Background: the right side of a countertop oven's casing. Spent cooling air leaves through it, and service staff take it off from outside. Sizes are from the oven's front (y), the counter (z) and the panel's outer face (inward).

Requirements:
- Covers y 0 to 560 and z 64 to 613.
- Below, the base's ledge has its underside at z 62.5. M5 studs stand 4.5 mm out of it, 13 inward, at y 110, 305 and 500.
- At the rear it lies on a panel whose outer face is at y 559, with pilots for 4.2 mm screws 9 inward at z 110, 345 and 580.
- On top, one such pilot 13 inward at y 133, in a lug at z 612.
- Air outlets: at least 4,000 mm² within y 50 to 260 and z 455 to 600, and some near z 107. Splashes must not run in.
- Nothing may project over 10 mm.
- Wiped daily; 2,000 a year.

Staff can reach the rear and the top but not the studs under the ledge, so the bottom edge has to hook on. Three tabs, 24 mm square, turn in under the ledge. Each has a 6 mm slot open toward the front. The panel goes on 16 mm too far back and slides forward onto the studs; four screws then hold it through 5.5 mm holes.

The sheet is 1 mm stainless 304, with a belt finish for wiping. A 16 mm flange at the rear and a 20 mm flange on top carry the screws and stiffen the edges.

A turret punch forms the outlets with a stock louvre tool: hoods 60 x 15, standing out 5.5 mm and open downward, so splashes run off. Each frees about 240 mm². Three columns of seven give 5,000 mm² high up, and a row of three sits at z 107. The pitch is 64 x 20, which leaves 4 to 5 mm of flat sheet between hoods.

The part in FreeCAD (millimetres):

```python
"""Right panel."""

import math

import FreeCAD as App
import Part
from FreeCAD import Vector

SKIN = 1
CHASSIS = 1.5
CLEAR = 5.5
DEPTH = 560
FLOOR_Z = 64
SILL_Z = 82
SEAM_Z = 613
LEDGE_Z = FLOOR_Z - CHASSIS
REAR_Y = DEPTH - 2 * SKIN
LOUVRE_L, LOUVRE_W, LOUVRE_H = 60, 15, 5.5  # straight-ended hoods of the stock tool
LOUVRE_COLUMN, LOUVRE_ROW = 64, 20
LOUVRE_Y, LOUVRE_HIGH_Z, LOUVRE_LOW_Z = 152, 527, 107
TAB_Y, TAB_SLOT = (110, 305, 500), 6  # forked tabs, which slide forward onto studs under the base's ledge
PARTITION_Y = 120
FRAME_Y = 38
SIDE_REAR = [(-9, z) for z in (110, 345, 580)]
SIDE_TOP = (-13, PARTITION_Y + 13)
TAB_STUD_X = -13


def prism(points, direction):
    """Closed polygon, extruded along direction."""
    return Part.Face(Part.makePolygon(points + points[:1])).extrude(direction)


def folded(plane, heel, flange, wall, start, end, t):
    """Sheet bent at (0, heel), from start to end off the plane; the flange runs toward -x, the wall along y."""
    up = math.copysign(t, wall)
    c = math.cos(math.radians(45))

    def at(x, y, off=start):
        return Vector(x, y, off) if plane == "XY" else Vector(x, off, y)

    outer = Part.Arc(at(0, heel + 2 * up), at(-2 * t + 2 * t * c, heel + 2 * up - 2 * up * c), at(-2 * t, heel))
    inner = Part.Arc(at(-2 * t, heel + up), at(-2 * t + t * c, heel + 2 * up - up * c), at(-t, heel + 2 * up))
    profile = Part.Wire([
        Part.LineSegment(at(0, heel + wall), at(0, heel + 2 * up)).toShape(),
        outer.toShape(),
        Part.LineSegment(at(-2 * t, heel), at(-flange, heel)).toShape(),
        Part.LineSegment(at(-flange, heel), at(-flange, heel + up)).toShape(),
        Part.LineSegment(at(-flange, heel + up), at(-2 * t, heel + up)).toShape(),
        inner.toShape(),
        Part.LineSegment(at(-t, heel + 2 * up), at(-t, heel + wall)).toShape(),
        Part.LineSegment(at(-t, heel + wall), at(0, heel + wall)).toShape(),
    ])
    return Part.Face(profile).extrude(at(0, 0, end - start))


def louvre_field(y, z, columns, rows):
    """Hoods on the panel's outside, open toward the floor."""
    return Part.makeCompound([
        hood.translated(Vector(
            0,
            y + (i - (columns - 1) / 2) * LOUVRE_COLUMN,
            z + (j - (rows - 1) / 2) * LOUVRE_ROW,
        ))
        for i in range(columns)
        for j in range(rows)
    ])


foot = LEDGE_Z - SKIN
outline = [(10, foot + 2), (REAR_Y, foot + 2), (REAR_Y, SEAM_Z - 2), (0, SEAM_Z - 2), (0, SILL_Z - 4)]
panel = prism([Vector(0, y, z) for y, z in outline], Vector(-SKIN, 0, 0))
panel = panel.fuse(folded("XY", DEPTH, 16, -20, foot + 6, SEAM_Z - 6, SKIN))
panel = panel.fuse(folded("XZ", SEAM_Z, 20, -20, FRAME_Y, DEPTH - 22, SKIN))
for y in TAB_Y:
    slot = Part.makeBox(TAB_SLOT, 20, SKIN, Vector(TAB_STUD_X - TAB_SLOT / 2, y - 16, foot))
    panel = panel.fuse(folded("XZ", foot, 24, 12, y - 12, y + 12, SKIN)).cut(slot)

for x, z in SIDE_REAR:
    panel = panel.cut(Part.makeCylinder(CLEAR / 2, 9, Vector(x, DEPTH - 4.5, z), Vector(0, 1, 0)))
panel = panel.cut(Part.makeCylinder(CLEAR / 2, 9, Vector(*SIDE_TOP, SEAM_Z - 4.5)))

hood_ends = prism(
    [
        Vector(0, -LOUVRE_L / 2, -LOUVRE_W),
        Vector(0, LOUVRE_L / 2, -LOUVRE_W),
        Vector(LOUVRE_H, LOUVRE_L / 2 - LOUVRE_H, -LOUVRE_W),
        Vector(LOUVRE_H, -LOUVRE_L / 2 + LOUVRE_H, -LOUVRE_W),
    ],
    Vector(0, 0, 2 * LOUVRE_W),
)
hood = prism(
    [
        Vector(0, -LOUVRE_L / 2, -LOUVRE_W / 2),
        Vector(0, -LOUVRE_L / 2, LOUVRE_W / 2),
        Vector(LOUVRE_H, -LOUVRE_L / 2, -LOUVRE_W / 2),
    ],
    Vector(0, LOUVRE_L, 0),
).common(hood_ends)
for hoods in (louvre_field(LOUVRE_Y, LOUVRE_HIGH_Z, 3, 7), louvre_field(LOUVRE_Y, LOUVRE_LOW_Z, 3, 1)):
    panel = panel.fuse(hoods).cut(hoods.translated(Vector(-SKIN, 0, 0)))

result = panel.removeSplitter()
Part.show(result)
```
